Inside a 15 kV elbow connector (8.7 kV to earth), air remains around a copper lug and its contact pin. This part must put that air at the conductor's own potential so that it cannot discharge. Datum: the crossing of the pin's axis (x, bushing toward -x) and the cable's axis (z, cable downward).

- Bushing cone: 31 mm at its tip, x = -28, widening by 1.5 mm over 48 mm. Overlap the tip.
- Pin: shank 14 mm across, from x = -5.5 to -23.5. It must spin freely.
- Lug: 16.5 mm across, from z = -62 to 10, its top edge rounded to 5 mm. Above z = -15 it has two flats 11 mm apart, facing ±x. Touch them, and stop the lug at its top.
- Cable: 20.3 mm over its insulation, which starts below the lug. Overlap it.
- Earthed screen outside: at least 52 mm across round the head, 46 round the leg, back wall at x = 29. A test electrode stands at x = 21.2, z = -67. Leave at least 6.5 mm for insulation everywhere.
- 20,000 a year.

Contact with the lug is what makes this part work. The pocket's flats stand 10.2 mm apart and squeeze the 11 mm palm by 0.4 mm a side, and the pocket's end stops the lug in line with the pin. Conductive EPDM gives both the squeeze and the potential.

Toward the bushing, a 38 mm sleeve reaches 10 mm over the tip. Its bore is 1.5 mm under the cone, so no air stays between. The pin's shank has a 14.5 mm bore. The leg is 28 mm across with a 17 mm bore, and runs to z = -88, 26 mm past the lug, to overlap the cable's insulation.

That leaves 9 mm to the leg's screen and 7.2 mm to the electrode. Toward the screen, the stress on the leg is 8.7 / (14 × ln(23/14)) = 1.25 kV/mm; under the electrode, with 21.2 for 23, it is at most 1.5 kV/mm. Sharp edges would multiply it, so the ends are rounded inside and out.

The part is injection moulded on two mandrels, one for the socket and one for the cable's bore.

CAD program (build123d, mm):

```python
"""Insert. It is live, so every edge that meets the insulation is rounded."""

from functools import cache
from build123d import *

AXIS_HEIGHT = 188
CUFF_X = -84
BLEND_R = 3
GRIP = 0.4  # conductive rubber is drawn this far into what it must touch
CONE_TIP = 31
CONE_FOOT = 32.5
CONE_L = 48
BUSHING_COLLAR = 48.5
STRETCH, CUFF_DEPTH, MOUTH_R = 1.5, 8, 2
END_PLAY = 0.5  # the mouth seats on the collar before the cone's tip bottoms
CUFF_BORE = BUSHING_COLLAR - STRETCH
MOUTH_X = CUFF_X + CUFF_DEPTH
FLOOR_X = MOUTH_X + CONE_L + END_PLAY
CABLE_BORE = 17
SLEEVE_D, SLEEVE_L, INSERT_HEAD_D, INSERT_BACK, INSERT_D, INSERT_Z, LIP_R = 38, 10.5, 33, 19, 28, -88, 1.5
LUG_D = 16.5
LUG_TOP = 10
PALM_T = 11
POCKET_Z = -8
RAMP_L = 4
SHANK_D = 14
SHANK_BORE = SHANK_D + 0.5  # guides the pin to the thread and lets it spin in by hand
DOME_R = 5


def outline(*corners):
    """A flat outline; a third number rounds that corner."""
    with BuildSketch() as sketch:
        Polygon(*[c[:2] for c in corners], align=None)
        for x, y, radius in (c for c in corners if len(c) == 3):
            fillet(sketch.vertices().sort_by_distance((x, y, 0))[0], radius)
    return sketch.sketch


def revolved(axis, *corners):
    """An outline in x and z, turned about the axis."""
    with BuildPart() as part:
        with BuildSketch(Plane.XZ):
            add(outline(*corners))
        revolve(axis=axis)
    return part.part


def socket():
    """The room of the bushing's cone and of the pin's shank, each with a rounded mouth."""
    return revolved(Axis.X, (CUFF_X, 0), (0, 0), (0, SHANK_BORE / 2), (FLOOR_X, SHANK_BORE / 2, 1.5), (FLOOR_X, (CONE_TIP - STRETCH) / 2, 1),
                    (MOUTH_X, (CONE_FOOT - STRETCH) / 2, MOUTH_R), (MOUTH_X, CUFF_BORE / 2), (CUFF_X, CUFF_BORE / 2))


def flats(*corners):
    """What two flats with this outline take off a round."""
    with BuildPart() as part:
        with BuildSketch(Plane.XZ):
            add(outline(*corners))
        extrude(amount=LUG_D, both=True)
        mirror(about=Plane.YZ)
    return part.part


def cable_way():
    """The bore for cable and lug. Its end stops the palm in line with the pin, and its flats press on the palm, which makes the insert live."""
    x = PALM_T / 2 - GRIP
    with BuildPart() as part:
        add(revolved(Axis.Z, (0, -AXIS_HEIGHT), (CABLE_BORE / 2, -AXIS_HEIGHT), (CABLE_BORE / 2, LUG_TOP, DOME_R), (0, LUG_TOP)))
        add(flats((x, LUG_D), (x, POCKET_Z, 3), (x + RAMP_L, POCKET_Z - 2 * RAMP_L), (x + RAMP_L, LUG_D)), mode=Mode.SUBTRACT)
    return part.part


@cache
def insert_body():
    """The insert's outside."""
    lip, r = FLOOR_X - SLEEVE_L, INSERT_HEAD_D / 2
    with BuildPart() as part:
        add(revolved(Axis.X, (lip, 0), (INSERT_BACK, 0), (INSERT_BACK, r, 12), (FLOOR_X + 9, r, 6),
                     (FLOOR_X + 3, SLEEVE_D / 2, 6), (lip, SLEEVE_D / 2, 2.5)))
        add(revolved(Axis.Z, (0, 0), (0, INSERT_Z), (INSERT_D / 2, INSERT_Z, 3.5), (INSERT_D / 2, 0)))
        fillet(part.edges(Select.NEW), BLEND_R)
    return part.part


with BuildPart() as part:
    add(insert_body())
    add([socket(), cable_way()], mode=Mode.SUBTRACT)
    ends = [part.faces().filter_by(axis).sort_by(axis)[0] for axis in (Axis.X, Axis.Z)]
    fillet([edge for end in ends for edge in end.inner_wires()[0].edges()], LIP_R)

result = part.part
```
